Background: the first reduction in a small servo, right after the motor. This wheel takes the motor's torque and passes it to a steel pinion on the same axis. Sizes in millimetres from the wheel's underside.
- Motor pinion: 8 teeth, module 0.3, 20°, shift +0.4, axis 6.3 away, full teeth from 0.25 below to 1.05 above. Ratio 33:8.
- The motor stalls at 2.8 mN m and runs at 25,000 rpm.
- Steel pinion: 9 teeth, module 0.3, 20°, shift +0.4, root 2.19 across. Its lower end is turned down to 2.8 across and enters the wheel from above. It must drive without slip and sit true.
- Another wheel passes over this one, with its underside at 1.05. Both can rise by up to 0.3.
- Greased; 50,000 a year.

The load is small: 2.8 mN m on a 1.2 mm pitch radius is 2.3 N at the teeth. Height is what is short. A face of 0.6 mm leaves 0.45 mm to the wheel above, more than the float can use up, and 2.3 / (0.6 x 0.3) = 13 MPa, before the form factor, is little for 7075-T6.

The ratio gives 33 teeth, and the 6.3 mm centres a shift of +0.1. The wheel is 10.56 mm across. It is turned from bar, broached, hobbed and anodised.

A plain press fit only 0.6 mm long would be a poor way to carry torque. So the hole has the pinion's own tooth form, cut off at 2.785 mm. The nine turned-down teeth drive by their flanks, and the 0.015 mm grip on their tips only centres the wheel. The small countersink on top, 2.45 mm across, only breaks the edges of the lands between those teeth; their tips are led in by the chamfer on the pinion's own end, which starts at 2.6 mm.

CAD program (CadQuery, mm):

```python
"""First wheel."""

import math
import cadquery as cq


class Teeth:
    def __init__(self, count, module, angle, shift, backlash):
        self.count = count
        self.module = module
        self.angle = angle
        self.shift = shift
        self.backlash = backlash


FINE = 0.3
FAST_SHIFT = 0.4
PINION_LASH = 0.015
WHEEL_LASH = 0.035
TOPPING = 0.25  # modules off the diameter of each pinion, which leaves its teeth a land
FIRST_WHEEL = Teeth(33, FINE, 20, 0.1, WHEEL_LASH)
FIRST_PINION = Teeth(9, FINE, 20, FAST_SHIFT, PINION_LASH)
FIRST_FACE = 0.6
TOOTH_BREAK = 0.1
COLLAR_GRIP = 0.015


class Pinion:
    def __init__(self, teeth, collar_d, wheel_bore):
        self.teeth = teeth
        self.collar_d = collar_d
        self.wheel_bore = wheel_bore


PINION_1 = Pinion(FIRST_PINION, 2.8, 2.25)


def polar(radius, degrees):
    return radius * math.cos(math.radians(degrees)), radius * math.sin(math.radians(degrees))


def tip_d(teeth):
    return teeth.module * (teeth.count + 2 + 2 * teeth.shift - (TOPPING if teeth.count < 12 else 0))


def root_d(teeth):
    return teeth.module * (teeth.count - 2.5 + 2 * teeth.shift)


def gear_outline(teeth):
    """Involute teeth, the first on +x."""
    angle, pitch_r = math.radians(teeth.angle), teeth.module * teeth.count / 2
    base_r, root_r, tip_r = pitch_r * math.cos(angle), root_d(teeth) / 2, tip_d(teeth) / 2
    thickness = teeth.module * (math.pi / 2 + 2 * teeth.shift * math.tan(angle)) - teeth.backlash

    def half_tooth(r):
        pressure = math.acos(min(base_r / r, 1))
        return math.degrees(thickness / (2 * pitch_r) + math.tan(angle) - angle - math.tan(pressure) + pressure)

    start_r, pitch = max(base_r, root_r), 360 / teeth.count
    middle_r = (start_r + tip_r) / 2
    outline = cq.Workplane("XY").moveTo(*polar(root_r, -half_tooth(root_r)))
    for i in range(teeth.count):
        middle = i * pitch
        if start_r > root_r:
            outline = outline.lineTo(*polar(start_r, middle - half_tooth(start_r)))
        outline = (
            outline.threePointArc(polar(middle_r, middle - half_tooth(middle_r)), polar(tip_r, middle - half_tooth(tip_r)))
            .threePointArc(polar(tip_r, middle), polar(tip_r, middle + half_tooth(tip_r)))
            .threePointArc(polar(middle_r, middle + half_tooth(middle_r)), polar(start_r, middle + half_tooth(start_r)))
        )
        if start_r > root_r:
            outline = outline.lineTo(*polar(root_r, middle + half_tooth(root_r)))
        outline = outline.threePointArc(
            polar(root_r, middle + pitch / 2), polar(root_r, middle + pitch - half_tooth(root_r))
        )
    return outline.close()


def stub_hole(pinion, depth):
    """The hole in a wheel that takes the stubs of its pinion."""
    collar = cq.Workplane("XY").circle((pinion.collar_d - COLLAR_GRIP) / 2).extrude(depth)
    bore = cq.Workplane("XY").circle(pinion.wheel_bore / 2).extrude(depth)
    return gear_outline(pinion.teeth).extrude(depth).intersect(collar).union(bore)


teeth = FIRST_WHEEL
face = FIRST_FACE
pinion = PINION_1

wheel = (
    gear_outline(teeth)
    .extrude(face)
    .faces(">Z")
    .workplane(origin=(0, 0, face))
    .cskHole(pinion.wheel_bore, pinion.wheel_bore + 2 * TOOTH_BREAK, 90)
    .cut(stub_hole(pinion, face))
)

result = wheel
```
